Where a 12 mm trailing cable enters the underside of a pallet shuttle, it must be free to leave in any direction and yet be held fast, so that its pull never reaches the plug. The guide is to go round a cable that already has its plug on, so it is made as two parts, 100 a year in all. The shuttle's pan is 3 mm thick with a round hole of 160.6 mm; its underside is 20 mm above the rails, and the cable may lie up to 14 mm above them. The deck above leaves 126 mm over the pan. The cable pulls with up to 280 N and should not bend tighter than 6 diameters. M4 screws are preferred, at -25 °C.

A flared, curved half-shell with lugs would need a costly mould, and 100 a year don't repay one. Sintered PA12 needs none and stays tough in the cold. The part is built lying on its parting face.

The inside curves at 72 mm, six cable diameters, from the vertical neck out to a rim of 160 mm, which fits the pan's hole. The rim stands 1 mm below the pan, so the cable never touches the sheet's edge, and 5 mm above a cable at its highest. The wall is 4 mm.

The neck does the holding. Its bore is 11.4 mm for the 12 mm cable, and over the top 45 mm the halves stand 2 mm apart. Two M4 screws through the lugs can therefore squeeze the cable.

Above the neck the six diameters are missed. The neck ends 76 mm over the pan, which leaves 50 mm under the deck, so the cable turns towards its plug at an inside radius of 36 mm, three diameters, and clears the deck by 2 mm. It is held still there, and makers often allow three diameters for that; a neck 4 mm taller would leave 2.8 at best. The bore is still narrower than the cable over its top 14 mm. Six diameters can't be had: the two bends alone would take 72 and 84 mm, and from rim to deck there are 130 mm. Before the part is made, the lead engineer must choose: a cable whose maker allows a fixed bend of 36 mm, or a deck 36 mm higher. The model still has only the cable's diameter and doesn't yet name such a cable.

Two feet, 6 mm thick, bolt each half to the pan. Turned by half a turn, the same shape is its own partner.

CAD program (build123d, mm):

```python
"""Bell mouth."""

import math
from build123d import *

X, Y, Z = Vector(1, 0, 0), Vector(0, 1, 0), Vector(0, 0, 1)
SIDES = (-1, 1)
CUT = Mode.SUBTRACT
COVER = 3
CLEAR = {4: 4.5, 5: 5.5, 6: 6.6, 8: 9, 10: 11, 12: 13.5, 14: 15.5, 16: 17.5}
GRIP = 0.6  # the neck's bore is this much under the cable
TETHER_D = 12
PAN_Z = 20
PAN_TOP = PAN_Z + COVER
BELL_R, BELL_Z, BELL_RIM, BELL_WALL, BELL_TOP = 6 * TETHER_D, PAN_Z - 1, 80, 4, 99  # the tether's bell mouth; above it the tether turns at 3 diameters, 2 under the deck
BELL_FOOT, BELL_FEET, BELL_LUG, BELL_SCREWS = 6, [(s * 92, 12) for s in SIDES], 10, [(s * 18, BELL_TOP - 10) for s in SIDES]
NECK_GAP, NECK_SLIT = 2, 45  # the halves stand apart at the neck, so that their screws squeeze the tether


def outline(*corners):
    """A polygon through corners (u, v) or (u, v, radius), counter-clockwise."""
    with BuildSketch(mode=Mode.PRIVATE) as shape:
        Polygon(*[c[:2] for c in corners], align=None)
        for u, v, r in (c for c in corners if len(c) > 2):
            fillet(shape.vertices().sort_by_distance((u, v, 0))[0], r)
    return shape.sketch


def seat(point, way, up=Z):
    """A place whose z points along way and whose y points up."""
    return Location(Plane(Vector(*point), X if abs(way.Z) > 0.999 else up.cross(way), way))


def block(x0, x1, y0, y1, z0, z1, mode=Mode.ADD):
    with Locations(((x0 + x1) / 2, (y0 + y1) / 2, (z0 + z1) / 2)):
        Box(abs(x1 - x0), abs(y1 - y0), abs(z1 - z0), mode=mode)


def rod(d, length, starts=((0, 0, 0),), way=Z, mode=Mode.ADD):
    with Locations(*[seat(p, way) for p in starts]):
        Cylinder(d / 2, length, align=(Align.CENTER, Align.CENTER, Align.MIN), mode=mode)


def drill(d, depth, starts, way):
    rod(d, depth, starts, way, CUT)


bore = (TETHER_D - GRIP) / 2
with BuildPart() as part:
    with BuildSketch(Plane.XZ):
        add(outline((BELL_RIM, BELL_Z), (BELL_RIM, BELL_Z + BELL_WALL), (bore + BELL_WALL, BELL_Z + BELL_WALL, BELL_R - BELL_WALL), (bore + BELL_WALL, BELL_TOP), (bore, BELL_TOP), (bore, BELL_Z, BELL_R)))
    revolve(axis=Axis.Z, revolution_arc=180)
    for (x, z), (u, v) in zip(BELL_SCREWS, BELL_FEET):
        s = math.copysign(1, x)
        block(s * (bore + 2), x + s * 8, 0, BELL_LUG, z - 10, BELL_TOP)
        block(s * (BELL_RIM - 15), u + s * 8, 0, 2 * v, PAN_TOP, PAN_TOP + BELL_FOOT)
    block(-BELL_RIM, BELL_RIM, 0, NECK_GAP / 2, BELL_TOP - NECK_SLIT, BELL_TOP, CUT)
    drill(CLEAR[4], BELL_LUG, [(x, 0, z) for x, z in BELL_SCREWS], Y)
    drill(CLEAR[4], BELL_FOOT, [(u, v, PAN_TOP) for u, v in BELL_FEET], Z)

result = part.part
```
